A 10 mm brake rod runs down a closed channel in the tail of an exercise bike's aluminium head tube. This part steadies the rod near its lower end, carries the foot of a return spring and stops the rod's upward travel. The tube's lower end is cut 18° off square, with its front reaching further down. Measured from that end on the rod's axis, the spring's foot sits 116 mm up inside. A lock nut on the rod, 16 mm across flats, must meet its stop 23 mm below the end. From the rod's axis, the channel's flat front wall is 13 mm ahead and its rounded end, radius 11, is 18 behind; at the front it is 36 wide. The spring is 15 mm outside and 12 inside, and presses with about 25 N. Sweat can run down the rod. The bike sells 3,000 a year.

Spring seat and stop are 139 mm apart, and both are needed on the same rod, so one long block does both jobs. A hole that deep is awkward to drill. An extruded 6063 profile comes with the hole in it and only needs sawing to length.

The outside follows the channel with 0.35 mm of play at the sides. The profile is shifted forward so that its flat face lies on the channel's front wall, and the rod's hole stays on its axis. The front corners are rounded to 1.5 mm.

The hole is 11 mm: half a millimetre of play round the rod, and still inside the spring's 12 mm bore, so the spring has a full ring to stand on. The 23 mm that stick out below the tube give the lock nut its stop, and leave a ledge for welding the guide to the tube's end.

CAD program (CadQuery, mm):

```python
"""Rod guide. The rod's axis is z, +x is ahead, and z = 0 is the spring's seat, 116 mm above the tube's lower end."""

import math
import cadquery as cq


def sin(a): return math.sin(math.radians(a))


def cos(a): return math.cos(math.radians(a))


LEAN = 18
WALL = 3
HEAD = (181, 54, 14, 70)
HEAD_P = 637
CENTRES = 477.09
AXLE_DROP = 49
ROD_P = 477
BRAKE_D = 10
NUT_TOP = 340
NUT_L = 30
SPRING_L = 70
SPARE_TURNS = 1
CELL_PLAY = 0.35
SHOE_PLATE = (26, 24, 2)
ACORN_L = 20
JAM_NUT_L = 8.4
SHOE_TOP = 262
AXLE_X = math.sqrt(CENTRES ** 2 - AXLE_DROP ** 2)
AXLE_H = -AXLE_X * sin(LEAN) - AXLE_DROP * cos(LEAN)


def flank_radius(length, width, tail, flat):
    return ((length - width / 2 - flat - tail) ** 2 + width ** 2 / 4 - tail ** 2) / (width - 2 * tail)


def teardrop(plane, size, inset=0):
    """The frame's section: round nose at the origin, flat sides, and a tail toward -x."""
    length, width, tail, flat = size
    nose, r, t = width / 2, width / 2 - inset, tail - inset
    a = math.asin((length - nose - flat - tail) / (flank_radius(*size) - tail))
    x, y = tail - length - t * math.sin(a), t * math.cos(a)
    return (
        plane.moveTo(-nose, -r)
        .threePointArc((-inset, 0), (-nose, r))
        .lineTo(-nose - flat, r)
        .tangentArcPoint((x, y), relative=False)
        .threePointArc((inset - length, 0), (x, -y))
        .tangentArcPoint((-nose - flat, -r), relative=False)
        .close()
    )


ACORN_H, GUIDE_TOP = AXLE_H + SHOE_TOP + SHOE_PLATE[2], NUT_TOP - NUT_L - SPRING_L
GUIDE_L = GUIDE_TOP - ACORN_H - ACORN_L - JAM_NUT_L - 1.5 * SPARE_TURNS

low = -GUIDE_L
front = 13

# Fits the head tube's tail, and can't turn in it.
tail_plane = cq.Workplane("XY", origin=(HEAD_P - ROD_P + CELL_PLAY, 0, low))
result = (
    teardrop(tail_plane, HEAD, WALL + CELL_PLAY)
    .extrude(GUIDE_L)
    .intersect(cq.Workplane("XY", origin=(front - 50, 0, 0)).box(100, 100, 3 * GUIDE_L))
    .edges("|Z and >X")
    .fillet(1.5)
    .cut(cq.Workplane("XY", origin=(0, 0, low)).circle(BRAKE_D / 2 + 0.5).extrude(GUIDE_L))
)
```
